Inside a robot's forearm, a slim shaft takes the tool axis's drive from a gear at the elbow to a splined coupling in the neck. Please design that shaft.

Positions along it, from the rear face of its rear bearing:
- ball bearing, 10 mm bore: 0 to 8
- gear, 10 mm bore, with a 3 × 3 × 14 key: 8 to 29
- a surrounding tube of 14 mm bore, turning at its own speed: from 32 on
- needle bearing without inner ring, for a 12 mm journal: 235.5 to 245.5
- coupling, 12 mm bore, with a 4 × 4 × 14 key: 249 to 268

Gear, ball bearing and coupling are shrunk on warm. The shaft runs in grease at up to 4,000 rpm and carries 16 Nm at peak, in both directions. We build 400 a year.

The tube leaves 14 mm, so I start from 12.7 mm bright bar of C45 and leave its middle as it comes. That gives 0.65 mm of air all round, and only the ends need turning.

Whirling is no danger. Between bearings 236 mm apart the first critical speed is π² × 5,170 × 0.003175 / 0.236² = 2,900 rad/s, or 27,700 rpm.

The weakest place is the 10 mm seat with its 1.8 mm key seat. On the 8.2 mm that are left, 16 Nm gives 148 MPa of shear, which C45 carries.

The step from 10 to 12.7 mm at position 29 is the gear's shoulder. Both hub seats are ground to m5, so that the shrink fit grips and the key backs it up. The needles run straight on the steel, so the 12 mm journal is induction-hardened and ground. The front end stops at 268, flush with the coupling's bore.

CAD program (CadQuery, mm):

```python
"""J6 drive shaft. z runs forward along it; position 0, the rear face of the rear bearing, is at z = 90."""

import cadquery as cq

KEY = {10: (3, 3, 14, 1.8), 12: (4, 4, 14, 2.5)}  # DIN 6885 by shaft: wide, high, long, deep in shaft

SHAFT_END = 359 - 1  # 1 mm behind the splined shaft that enters the coupling from the front and keeps this one in its rear bearing
SHAFT_SEAT = 10.01 / 2
HUB_SEAT = 12.01 / 2
SHAFT_BAR = 12.7 / 2
JOURNAL = 6
KEYS = [(10, 109), (12, 348)]
lead = 0.5
step = 0.1  # chamfer on the low shoulder at the journal

# The section (r, z), with lead-in chamfers
J6_DRIVE_SHAFT = [
    (0, 90.5),
    (SHAFT_SEAT - lead, 90.5),
    (SHAFT_SEAT, 90.5 + lead),
    (SHAFT_SEAT, 119),
    (SHAFT_BAR - lead, 119),
    (SHAFT_BAR, 119 + lead),
    (SHAFT_BAR, 322 - step),
    (SHAFT_BAR - step, 322),
    (JOURNAL, 322),
    (JOURNAL, 338),
    (HUB_SEAT, 338.2),
    (HUB_SEAT, SHAFT_END - lead),
    (HUB_SEAT - lead, SHAFT_END),
    (0, SHAFT_END),
]


def make_key(d, z):
    """A key lies on the +x side of its shaft."""
    wide, high, long, deep = KEY[d]
    return (
        cq.Workplane("YZ", origin=(d / 2 - deep, 0, z))
        .slot2D(long, wide, 90)
        .extrude(high)
    )


piece = cq.Workplane("XZ").polyline(J6_DRIVE_SHAFT).close().revolve(360, (0, 0, 0), (0, 1, 0))
for d, z in KEYS:
    piece = piece.cut(make_key(d, z))

result = piece
```
